Please design the motor arm of a quadcopter: four per frame, 2,000 a year, one shape for every corner. Take the front left one. Datum: frame centre, X forward, Y left; the arm points 52.9° from X.

Two decks clamp it, 5.5 mm apart, by M3 screws 8.7 and 32 mm out. The motor axis is at 117.5 mm: four M3 screws on a 16 mm circle, a 28 mm bell, and a shaft end that needs 7 mm. The neighbouring arms meet yours along the X and Y axes, round an M3 screw at the centre. A strut ends at Y 9, X 17.4.

With its screws out, the arm slides away at 75° to X. It must pass fixed 5.7 mm screw heads at (15.25, 15.25) and, on rear arms, (25.5, 15.7) as mirrored.

Loads at the motor: 15 N thrust, 100 N crash, upward or sideways.

An upward crash governs. At the outer screw 11.5 mm of width remains, so 100 × 85.5 / (11.5 × 5.5² / 6) = 147 MPa. Twill carbon-epoxy sheet with half its fibres lengthwise bears about 600. Phenolic laminate bears about 120, so it serves for trial fits only.

The arm is routed from 5.5 mm sheet. Its shank is 11.2 mm wide and flares towards the root, which ends in a square wedge against both neighbours. A 6 mm notch at 75° lets the arm slide past the inner screw head. Laid along the arm's own axis, that notch would break into the inner screw hole. The heel beside it is 3.6 mm wide, which clears the second head, and it bears on the strut.

The tip reaches 26 mm past the motor axis, well beyond the 14 mm of the bell, so it takes an end-on knock before the bell does. Either face may lie below, so the wedge and both clamp holes have lead-ins on both faces.

CAD program (CadQuery, mm):

```python
"""Arm. One outline for all four: the front right and the rear left arm are turned over.
Drawn from the frame's centre with X along the arm: turned 52.9 degrees about Z, it is the front left one."""

import math
import cadquery as cq

ARM_T = 5.5
M3_CLEAR = 3.2
LEAD_IN = 0.3  # chamfer where a screw enters a deck, an arm or a standoff
WHEELBASE = 235
MOTOR_R = WHEELBASE / 2
ARM_ANGLE = 52.9  # from the fore-and-aft line: a compressed X
INNER_SCREW_R, OUTER_SCREW_R = 8.7, 32
MOTOR_PCD = 16  # "16 x 16" M3 mount of 22xx and 23xx motors: 16 between opposite holes
STACK = 30.5  # 30.5 x 30.5 M3 flight stack
SHANK_W, ROOT_W = 11.2, 15
FLARE = [(37.8, SHANK_W / 2, 25), (31.5, ROOT_W / 2, 3)]
PAD = [(30.3, 0, 2), (11.7, 6.3, 7), (7.7, 11.8, 5), (0, 8.9, 6), (-7.3, 11.7, 5), (-13.1, SHANK_W / 2, 8)]  # from the motor axis
SHAFT_RELIEF_D = 7.5
GUARD_SLOT_X, GUARD_SLOT_L, GUARD_SLOT_W = 11.1, 6.4, 3
ROOT_CUT = 2.7  # the point of the root is cut off for the M3 screw at the frame's centre
ROOT_LEAD_IN = 0.5  # on both faces of the point, which enters between the decks
DRAW_ANGLE = 75  # from the fore-and-aft line: the way that the arm draws out, and its notch lies
NOTCH_W, NOTCH_R = 6, 2.9  # passes the ISO 4762 or ISO 7380 head of a main stack's screw
HEEL_W = 3.6  # passes the screw head of a rear standoff as the arm draws out
HEEL_TIP_R, HEEL_R, HEEL_BLEND_R = 0.4, 1, 3
WEB_L = 18  # a strut between the heels of a left and a right arm
SIN, COS = math.sin(math.radians(ARM_ANGLE)), math.cos(math.radians(ARM_ANGLE))
DRAW_SIN, DRAW_COS = math.sin(math.radians(DRAW_ANGLE)), math.cos(math.radians(DRAW_ANGLE))


def four_corners(x, y):
    return [(x, y), (x, -y), (-x, -y), (-x, y)]


def other_side(corners):
    return [(x, -y, r) for x, y, r in reversed(corners)]


def on_arm(x, y):
    """A place in the frame, along and across the front left arm."""
    return x * COS + y * SIN, y * COS - x * SIN


def by_notch(along, across):
    """A place in the frame, from the front left stack screw: along the way that the arm draws out, and across it toward the heel."""
    return STACK / 2 + along * DRAW_COS + across * DRAW_SIN, STACK / 2 + along * DRAW_SIN - across * DRAW_COS


def notch_line(across, y):
    """Where a line beside the notch's middle reaches y."""
    return by_notch((y - by_notch(0, across)[1]) / DRAW_SIN, across)


def rounding(before, corner, after):
    """Start, middle and end of the arc that rounds a corner."""
    point = cq.Vector(*corner[:2])
    back = (cq.Vector(*before[:2]) - point).normalized()
    ahead = (cq.Vector(*after[:2]) - point).normalized()
    half, r = back.getAngle(ahead) / 2, corner[2]
    reach = r / math.tan(half)
    middle = point + (back + ahead).normalized() * (r / math.sin(half) - r)
    return [(p.x, p.y) for p in (point + back * reach, middle, point + ahead * reach)]


def outline(corners):
    arcs = [rounding(*three) for three in zip(corners[-1:] + corners[:-1], corners, corners[1:] + corners[:1])]
    shape = cq.Workplane("XY").moveTo(*arcs[-1][2])
    for (start, middle, end), (_, _, r) in zip(arcs, corners):
        shape = shape.lineTo(*start)
        if r:
            shape = shape.threePointArc(middle, end)
    return shape.close()


MOTOR_HOLES = [(MOTOR_R + x, y) for x, y in four_corners(MOTOR_PCD / math.sqrt(8), MOTOR_PCD / math.sqrt(8))]
ROOT_HOLES = [(INNER_SCREW_R, 0), (OUTER_SCREW_R, 0)]
FLARE_SLOPE = (FLARE[1][1] - FLARE[0][1]) / (FLARE[0][0] - FLARE[1][0])
WEDGE_Y = (FLARE[1][1] + FLARE_SLOPE * FLARE[1][0]) / (COS + FLARE_SLOPE * SIN)
WEDGE = [on_arm(*place) for place in ((0, WEDGE_Y), (0, ROOT_CUT), (ROOT_CUT, 0), notch_line(-NOTCH_W / 2, 0))]
HEEL_BACK = NOTCH_W / 2 + HEEL_W
HEEL_ALONG = (-ROOT_W / 2 - on_arm(*by_notch(0, HEEL_BACK))[1]) / math.sin(math.radians(DRAW_ANGLE - ARM_ANGLE))  # where the heel's back meets the inner flank
NOTCH_AND_HEEL = [(*on_arm(*place), r) for place, r in (
    (by_notch(NOTCH_W / 2, -NOTCH_W / 2), NOTCH_R), (by_notch(NOTCH_W / 2, NOTCH_W / 2), NOTCH_R), (notch_line(NOTCH_W / 2, WEB_L / 2), HEEL_TIP_R),
    (notch_line(HEEL_BACK, WEB_L / 2), HEEL_R), (by_notch(HEEL_ALONG, HEEL_BACK), HEEL_BLEND_R))]
ARM_SIDE = [(MOTOR_R + x, y, r) for x, y, r in PAD] + FLARE
ARM_OUTLINE = ARM_SIDE[:-1] + [(x, y, 0) for x, y in WEDGE] + NOTCH_AND_HEEL + other_side(ARM_SIDE[1:])

arm = outline(ARM_OUTLINE).extrude(ARM_T)
middles = [((a[0] + b[0]) / 2, (a[1] + b[1]) / 2, z) for a, b in zip(WEDGE, WEDGE[1:]) for z in (0, ARM_T)]
arm = arm.newObject([arm.edges(cq.selectors.NearestToPointSelector(middle)).val() for middle in middles]).chamfer(ROOT_LEAD_IN)
arm = (
    arm.faces(">Z").workplane(origin=(0, 0, ARM_T))
    .pushPoints(ROOT_HOLES).hole(M3_CLEAR)
    .edges("%CIRCLE").filter(lambda e: math.isclose(e.radius(), M3_CLEAR / 2, abs_tol=1e-5)).chamfer(LEAD_IN)
)
result = (
    arm.faces(">Z").workplane(origin=(0, 0, ARM_T))
    .pushPoints(MOTOR_HOLES).hole(M3_CLEAR)
    .pushPoints([(MOTOR_R, 0)]).hole(SHAFT_RELIEF_D)
    .pushPoints([(MOTOR_R + GUARD_SLOT_X, 0)]).slot2D(GUARD_SLOT_L, GUARD_SLOT_W).cutBlind(-ARM_T)
)
```
